Front half of a toy warrior's chest: it shows lit windows and closes over waist, shoulders and neck. x across, y up from the waist seam, z forward from the joint plane.

- Waist: vertical collar barrel, 28.1 across, up to y 16.4. A 34 flange from y 1.9 to 3.2 must hold the torso down. An O-ring, 29 outside, sits at y 0.75 for friction. The pelvis ends at y −0.1.
- Shoulders: stubs 16 across at y 45, z 0. Each has a step at x ±45.2 and a retaining disc, 24 across, at x ±43. The disc's stop lug reaches 15.4 from the shoulder axis and sweeps through this half.
- Neck: key 20 wide reaching z 9, with a 25-wide flange below it at y 69.8 to 71.9. The head must not turn.
- Back half: screw holes with 4.6 recesses at (±24, 66.5) and (±24.5, 7.6).
- A tinted liner is cemented in behind the windows.
- A belly plate is cemented on the sloping front of the belly ridge. A recess in its back, 5 × 15.8 and 1.2 deep, centred at y 16.4, must find its place there.
- A child's push on a fist puts 2 N m on a shoulder.
- 100,000 a year.

Everything that turns or hangs in the torso is trapped at the joint plane, so this half carries half of each seat. The material is ABS with 1.5 mm walls, tough enough for a child's push and free to draw forward off its core.

The floor lies between pelvis and flange. Its bore is 28.5, which squeezes the O-ring by 0.25 mm all round. A single thin floor would let the torso rock, so a cross rib at y 7.6 has the same 28.5 cut-out and steadies the barrel higher up.

The side walls hold the stubs in 16.3 holes between step and disc. The neck opening is rectangular, which keys the head.

Four posts with blind pilot holes take screws from behind, so the chest stays clean. Ten windows go straight through along the pull: four panes, two at the sides, two in the belly ridge and two round ports. Panel lines are only 0.4 deep, so the wall stays sound behind them.

The part in CadQuery (millimetres):

```python
"""Torso front."""

import math
import cadquery as cq

WALL = 1.5
RIB = 1.1
DRAFT = 1.2
PIN_DRAFT = 0.6
PLAY = 0.1
LEAD_IN = 0.3
SCORE_W, SCORE_DEPTH = 0.6, 0.4
SCREW = dict(d=2.6, length=8, head=4.9, head_h=2.2, pilot=2.0, post=5.2, seat=3.0)
SPIGOT_H = 0.9  # each post enters the foot of the well opposite, and locates the halves
SHOULDER_Z = 225
WAIST_Z = 180
NECK_KEY = (0, -2, 20, 6.4)
NECK_KEY_H = 9
SHOULDER_Y = SHOULDER_Z - WAIST_Z
CHEST = [(30, 24), (41.5, 28, 8), (42, 56), (39.5, 70, 9), (22, 73)]
CHEST_DEPTH, CHEST_FRONT, CHEST_LEAN = 46.5, (-1.4, 1.4, 38.6, 51), (0, 0, 5, 4)
BREAST = [(21, 33.5, 4), (27.5, 46, 20), (28, 55, 3)]
WINDOW_FRAME = (0, 44, 40, 12.6)
PANES = [(x, 44, w, 9.2) for x, w in ((-16, 5.6), (-5.8, 7), (5.8, 7), (16, 5.6))]
SIDE_WINDOW = [(31.4, 40.6), (36.6, 38.2), (37.4, 53.4), (31.8, 51.4)]
SIDE_FRAME = [(30.2, 39.6), (38.2, 36.2), (39, 55.2), (30.6, 52.4)]
SIDE_FACE = ((30.4, 40, 41.2), (30.4, 52, 41.2), (38.6, 46, 32))
SIDE_LATCH = (37.2, 45.6, 2.6, 2.4)
CHEST_SEAMS = [[(18, 64), (19.4, 61.6), (26, 62.2), (27.6, 64.2)]]
COLLAR_R, COLLAR_X = 24.6, 45
COLLAR_JOINTS = (-13, 12, 19.5)  # from the shoulder axis
YOKE = [(37, 56), (36.6, 68.2), (29, 71.2), (28.6, 71.7), (21.4, 72.9), (19.4, 74.3)]
YOKE_JOINTS = (6.6, 14.4, 22.5, 28)
FIN = [(16, 58), (36.6, 58), (35.4, 71, 3), (30.2, 85, 1.5), (24.2, 85, 1.5), (20, 73.5, 3)]
FIN_FACE = ((20, 85, 1.5), (30, 85, 1.5), (20, 72, 10.8))
EMBLEM = [(0, 55.5), (5.6, 59.5), (6.4, 69.4)]
EMBLEM_FACETS = [((0, 56, 48.4), (0, 63, 47.6), (6, 62, 45.2)), ((0, 56, 48.4), (0, 63, 47.6), (-6, 62, 45.2)), ((0, 63, 47.2), (5, 63, 47.2), (0, 69, 38))]
EMBLEM_INSET = [(0, 64), (3.8, 65.6), (4.2, 68.6)]
BELLY = [(31, 0), (33.6, 5), (36.8, 17), (38, 38)]
POD = [(22, 14.5, 4), (27.5, 10.4, 4), (36.4, 11, 4), (42.4, 19, 6), (42, 44), (22, 44)]
POD_FACETS = [((22, 26, 33.6), (35, 26, 28.4), (22, 14, 31.4)), ((35, 26, 28.4), (35, 14, 26.2), (42, 26, 15))]
PORT, PORT_D = (28.7, 20.2), 6.2
BELLY_DASHES = [[(18.8, 22), (21, 22), (21.8, 28), (19.6, 28)], [(14.4, 10), (16.6, 10.4), (19.6, 18.4), (17.2, 18.6)]]
KEEL = [(11, 3.2), (20, 27), (20, 44)]
KEEL_FACE = ((0, 31, 45.2), (5, 31, 45.2), (0, 5, 36.8))
KEEL_TOP = ((0, 31.4, 45.2), (5, 31.4, 45.2), (0, 40, 42))
KEEL_SIDE = ((6.8, 5, 36.8), (11.2, 31, 45.2), (18, 27, 35.6))
KEEL_WINDOW = [(9.6, 13.6), (11, 13.6), (14.8, 27), (11.9, 27.6)]
TORSO_SCREWS = {(24, 66.5): 19, (-24, 66.5): 19, (24.5, 7.6): 18, (-24.5, 7.6): 18}
BULKHEAD_Y = 7.6
COLLAR_BARREL = 14.05
O_RING = (26, 1.5)
O_RING_SQUEEZE = 0.25
STUB_D = 16


def slope(degrees):
    return math.tan(math.radians(degrees))


def flip(points):
    return [(-p[0], *p[1:]) for p in points]


def both(half):
    """The whole of a symmetric outline, from its right half."""
    return [*half, *flip([p for p in half[::-1] if p[0]])]


def pair(points):
    return [points, flip(points)]


def oblong(x, y, w, h):
    return [(x - w / 2, y - h / 2), (x + w / 2, y - h / 2), (x + w / 2, y + h / 2), (x - w / 2, y + h / 2)]


def stroke(line, width):
    """The outline of a line of some width."""
    ways = [(cq.Vector(*b) - cq.Vector(*a)).normalized() for a, b in zip(line, line[1:])]
    sides = [(a + b).cross(cq.Vector(0, 0, 1)) * (width / 2 / (1 + a.dot(b))) for a, b in zip([ways[0], *ways], [*ways, ways[-1]])]
    return [(p[0] + s.x, p[1] + s.y) for p, s in zip(line, sides)] + [(p[0] - s.x, p[1] - s.y) for p, s in zip(line, sides)][::-1]


def corners(points, inset):
    """Each corner of an outline moved in by inset, with the way in and the way out of it, anticlockwise."""
    if sum(a[0] * b[1] - a[1] * b[0] for a, b in zip(points, [*points[1:], points[0]])) < 0:
        points = points[::-1]
    spots = [cq.Vector(p[0], p[1], 0) for p in points]
    for k, point in enumerate(points):
        come, go = (spots[k] - spots[k - 1]).normalized(), (spots[(k + 1) % len(spots)] - spots[k]).normalized()
        yield point, spots[k] + cq.Vector(0, 0, 1).cross(come + go) * (inset / (1 + come.dot(go))), come, go


def ring(points, z=0, inset=0, r=0, wall=0):
    """The outline as a wire at height z, moved in by wall + inset. A corner without a radius of its own takes r."""
    drawn, moved = list(corners(points, 0)), list(corners(points, wall + inset))
    room = lambda row, k: 0.47 * min((row[k][1] - row[k - 1][1]).Length, (row[k][1] - row[(k + 1) % len(row)][1]).Length)
    ends, edges = [], []
    for k, (point, spot, come, go) in enumerate(moved):
        turn = math.atan2(come.cross(go).z, come.dot(go))
        half, sign, radius = math.tan(abs(turn) / 2), math.copysign(1, turn), point[2] if len(point) > 2 else r
        spot = spot + cq.Vector(0, 0, z)
        if radius == 0 or half < 0.02 or min(radius, room(drawn, k) / half) - sign * wall < 0.25:
            ends.append((spot, spot))
            continue
        radius = min(max(min(radius, room(drawn, k) / half) - sign * (wall + inset), 0.15), room(moved, k) * 1.04 / half)
        ends.append((spot - come * (radius * half), spot + go * (radius * half)))
        middle = spot + (go - come).normalized() * (radius * (math.hypot(1, half) - 1))
        edges.append((k, cq.Edge.makeThreePointArc(ends[-1][0], middle, ends[-1][1])))
    edges += [(k + 0.5, cq.Edge.makeLine(ends[k][1], ends[(k + 1) % len(ends)][0])) for k in range(len(ends))]
    return cq.Wire.assembleEdges([edge for _, edge in sorted(edges, key=lambda e: e[0])])


def solids(*shapes):
    return [s for shape in shapes for s in (solids(*shape) if isinstance(shape, (list, tuple)) else shape.Solids())]


def bodies(*shapes):
    """A workplane that holds all the solids of some shapes."""
    return cq.Workplane().newObject(solids(*shapes))


def facet(points):
    """The plane through three points, facing the pull."""
    a, b, c = (cq.Vector(*p) for p in points)
    normal = (b - a).cross(c - a)
    return cq.Plane(origin=a, xDir=b - a, normal=normal if normal.z > 0 else normal * -1)


def beyond(points, offset=0):
    """The space outside a facet."""
    return cq.Workplane(facet(points)).workplane(offset=offset).box(400, 400, 400, centered=(True, True, False)).val()


def pad(points, top, wall=0, base=0, r=0, draft=DRAFT, facets=(), edge=0):
    """A drafted block. facets: planes that slice it; edge: radius of the edges that result."""
    low, high = base - (wall > 0), top - wall
    block = cq.Solid.makeLoft([ring(points, z, (z - base) * slope(draft), r, wall) for z in (low, high)], True)
    for plane in facets:
        block = solids(block.cut(beyond(plane, -wall)))[0]
    if edge and edge - wall > 0.2:
        sharp = []
        for e in block.Edges():
            middle = e.positionAt(0.5)
            if middle.z > low + 0.01:
                normals = [f.normalAt(middle) for f in block.Faces() if any(e.isSame(own) for own in f.Edges())]
                if math.degrees(normals[0].getAngle(normals[-1])) > 3:
                    sharp.append(e)
        block = block.fillet(edge - wall, sharp)
    return block


def pocket(points, floor, top, wall=0, r=0, draft=DRAFT):
    """A recess that widens toward the outside; with a wall, the recess together with that wall."""
    return cq.Solid.makeLoft([ring(points, z, (floor - z) * slope(draft), r, -wall) for z in (floor - wall, top)], True)


def prism(points, low, high):
    return cq.Workplane(origin=(0, 0, low)).polyline(points).close().extrude(high - low).val()


def dome(points, top, crown, wall=0, full=1.0, lean=(0, 0, 0, 0)):
    """A sculpted swell, lofted from the outline to the flat crown (x0, x1, y0, y1). full: 0.7 is an ellipse, 2 a rounded box."""
    rim = ring(points, r=60, wall=wall)
    spots = rim.positions([k / 56 for k in range(56)])
    foot = (min(p.x for p in spots), max(p.x for p in spots), min(p.y for p in spots), max(p.y for p in spots))
    low, high = -1.0 * (wall > 0), top - wall
    knee = [side + way * (extra + top * slope(2)) for side, way, extra in zip(foot, (1, -1, 1, -1), lean)]
    sections = []
    for t in (0, 0.04, 0.1, 0.19, 0.33, 0.5, 0.67, 0.81, 0.9, 0.96, 1):
        weights = ((1 - t) ** 2, 2 * full * t * (1 - t), t * t)
        x0, x1, y0, y1, z = (sum(w * v for w, v in zip(weights, column)) / sum(weights) for column in zip((*foot, low), (*knee, high - 0.15), (*crown, high)))
        places = [cq.Vector(x0 + (p.x - foot[0]) * (x1 - x0) / (foot[1] - foot[0]), y0 + (p.y - foot[2]) * (y1 - y0) / (foot[3] - foot[2]), z) for p in spots]
        sections.append(cq.Wire.assembleEdges([cq.Edge.makeSpline(places, periodic=True, parameters=list(range(57)))]))
    return cq.Solid.makeLoft(sections)


MIDDLE_AXIS = (cq.Vector(0, 0, 0), cq.Vector(0, 1, 0))
SHOULDER_AXIS = (cq.Vector(0, SHOULDER_Y, 0), cq.Vector(1, 0, 0))


def turned(profile, axis):
    """A body of revolution, from corners (radius, place along the axis)."""
    start, way = axis
    outline = cq.Wire.makePolygon([start + cq.Vector(0, 0, -1) * r + way * h for r, h in profile], close=True)
    return cq.Solid.revolve(outline, [], 360, start, start + way)


def drum(profile, wall=0, axis=MIDDLE_AXIS):
    """Half of a round body whose axis lies in the parting plane; its end faces have draft."""
    (r0, start), (r1, end) = profile[0], profile[-1]
    moved = [(spot.x, spot.y) for _, spot, _, _ in corners(both([(r0, start - 3), *profile, (r1, end + 3)]), wall) if spot.x > 0]
    reach = max(r for r, _ in profile) + 4
    origin, way = axis
    frame = [(origin + way * h + way.cross(cq.Vector(0, 0, s * reach))).toTuple()[:2] for h, s in ((start + 0.02, 1), (end - 0.02, 1), (end - 0.02, -1), (start + 0.02, -1))]
    return solids(turned([(0, moved[0][1]), *moved, (0, moved[-1][1])], axis).intersect(pad(frame, reach, wall)))[0]


def stud(at, d, low, high, draft=PIN_DRAFT):
    """A round pin or hole, d across at low; a positive draft narrows it toward high."""
    return cq.Solid.makeCone(d / 2, d / 2 - (high - low) * slope(draft), high - low, cq.Vector(*at, low), cq.Vector(0, 0, 1))


def bore(start, way, d, length):
    return cq.Solid.makeCylinder(d / 2, length, cq.Vector(*start), cq.Vector(*way))


def rib(a, b, low, high, thick=RIB):
    """A rib that hangs from the wall down to low, thick at its tip."""
    return pocket(stroke([a, b], thick), low, high, draft=PIN_DRAFT)


def raised(skin, outlines, low, high, r=0):
    """Plates that follow a curved face: what lies inside the outlines of a slightly larger body."""
    return solids([skin.intersect(pad(points, high, base=low, r=r, draft=PIN_DRAFT)) for points in outlines])


def scored(under, lines, low, high):
    """Panel lines, down to a slightly smaller body."""
    return solids([pocket(stroke(line, SCORE_W - 0.2), low, high, draft=PIN_DRAFT).cut(under) for line in lines])


def post(at, screw, z=-2, top=60):
    return stud(at, screw["post"], z, top, -PIN_DRAFT)


def spigot(at, screw):
    """The tip of a post, with a lead-in chamfer."""
    return cq.Workplane(origin=(*at, -SPIGOT_H)).circle((screw["post"] - 0.8) / 2).extrude(SPIGOT_H + 0.5).faces("<Z").chamfer(LEAD_IN).val()


def pilot(at, screw, depth, z=-SPIGOT_H):
    """A blind hole that opens at z and narrows toward its floor."""
    return stud(at, screw["pilot"] + 0.08, z - 0.1, z + depth, 0.55)


def hollow(room, *inside):
    """The room of a shell, less the bosses and ribs that stand in it."""
    return solids(room.cut(*solids(*inside)))


BELLY_SEAT = cq.Plane(origin=KEEL_FACE[2], xDir=(1, 0, 0), normal=facet(KEEL_FACE).zDir)


def chest(wall=0):
    return dome(both(CHEST), CHEST_DEPTH, CHEST_FRONT, wall, full=1.55, lean=CHEST_LEAN)


def pods(wall=0):
    return [pad(side(POD), 45, wall, facets=[side(f) for f in POD_FACETS], edge=1.2) for side in (list, flip)]


def keel(wall=0):
    return pad(both(KEEL), 50, wall, facets=[KEEL_FACE, KEEL_TOP, *pair(KEEL_SIDE)])


def shoulder_collars(wall=0):
    return drum([(COLLAR_R - 1, -COLLAR_X), (COLLAR_R, 1 - COLLAR_X), (COLLAR_R, COLLAR_X - 1), (COLLAR_R - 1, COLLAR_X)], wall, SHOULDER_AXIS)


def fins(wall=0):
    return [pad(side(FIN), 30, wall, facets=[FIN_FACE], edge=0.8) for side in (list, flip)]


def torso_room(wall=WALL):
    first, *rest = solids(chest(wall), drum(BELLY, wall), pods(wall), keel(wall), shoulder_collars(wall), drum(YOKE, wall), fins(wall))
    return first.fuse(*rest)


def torso_openings():
    """Half of the seats of waist collar, shoulder stubs and neck."""
    waist = bore((0, -1, 0), (0, 1, 0), O_RING[0] + 2 * (O_RING[1] - O_RING_SQUEEZE), 4)
    shoulders = [bore((s * (COLLAR_X - 3), SHOULDER_Y, 0), (s, 0, 0), STUB_D + 0.3, 4) for s in (1, -1)]
    return [waist, *shoulders, pad(oblong(0, YOKE[-1][1] - 0.5, NECK_KEY[2], 5), NECK_KEY_H, -PLAY, base=-0.5)]


def bulkhead(y, reach):
    return rib((-reach, y), (reach, y), -2, 45).cut(bore((0, y - 2, 0), (0, 1, 0), 2 * COLLAR_BARREL + 0.4, 4))


def torso_windows():
    windows = [pocket(oblong(*pane), 41, 50, r=0.5, draft=PIN_DRAFT) for pane in PANES]
    for side in (list, flip):
        latch = pad(side(oblong(*SIDE_LATCH)), 51, base=21, draft=PIN_DRAFT)
        windows.append(pocket(side(SIDE_WINDOW), 22, 50, -0.2, r=0.6, draft=PIN_DRAFT).cut(latch))
        windows.append(pocket(side(KEEL_WINDOW), 28, 50, draft=PIN_DRAFT))
        windows.append(stud(side([PORT])[0], PORT_D - 0.2, 22, 40, -PIN_DRAFT))
    return windows


seams = [prism(oblong(0, SHOULDER_Y + y, 2 * COLLAR_X + 2, SCORE_W), 5, 30).cut(shoulder_collars(SCORE_DEPTH)) for y in COLLAR_JOINTS]
joints = [prism(oblong(s * x, 70, SCORE_W, 8), math.sqrt(max(YOKE[2][0] ** 2 - x * x, 9)), 40) for x in YOKE_JOINTS for s in (1, -1)]
yoke_core = drum(YOKE, 0.25)
emblem_inset = prism(both(EMBLEM_INSET), 30, 50).intersect(beyond(EMBLEM_FACETS[2], -SCORE_DEPTH))
port_rims = [stud(side([PORT])[0], PORT_D + 3.4, 24, 40).cut(beyond(side(POD_FACETS[0]), 0.7)) for side in (list, flip)]

torso = (
    cq.Workplane(obj=chest())
    .cut(bodies(scored(chest(SCORE_DEPTH), [side for line in CHEST_SEAMS for side in pair(line)], 20, 50)))
    .union(bodies(raised(chest(-0.7), [both(BREAST)], 30, 50)))
    .union(bodies([pad(side(SIDE_FRAME), 50, base=14, r=0.8, draft=PIN_DRAFT, facets=[side(SIDE_FACE)]) for side in (list, flip)]))
    .union(bodies(raised(chest(-1.4), [oblong(*WINDOW_FRAME)], 40, 50, r=1)))
    .union(bodies(drum(BELLY), pods(), keel(), shoulder_collars().cut(*solids(seams)), fins()))
    .union(bodies(drum(YOKE).cut(*solids([joint.cut(yoke_core) for joint in joints]))))
    .union(bodies(pad(both(EMBLEM), 49, base=30, facets=EMBLEM_FACETS).cut(emblem_inset)))
    .union(bodies(raised(drum(BELLY, -0.9), [side for dash in BELLY_DASHES for side in pair(dash)], 26, 42, r=0.5)))
    .union(bodies(port_rims))
    .union(bodies(pad(oblong(0, 12, 4.8, 15.6), 0.6, base=-0.01, draft=20).moved(cq.Location(BELLY_SEAT))))  # locates the belly plate
    .cut(bodies(hollow(torso_room(), [post(at, SCREW) for at in TORSO_SCREWS], bulkhead(BULKHEAD_Y, 40))))
    .union(bodies([spigot(at, SCREW) for at in TORSO_SCREWS]))
    .cut(bodies([pilot(at, SCREW, depth) for at, depth in TORSO_SCREWS.items()]))
    .cut(bodies(torso_openings(), torso_windows()))
)

result = torso
```
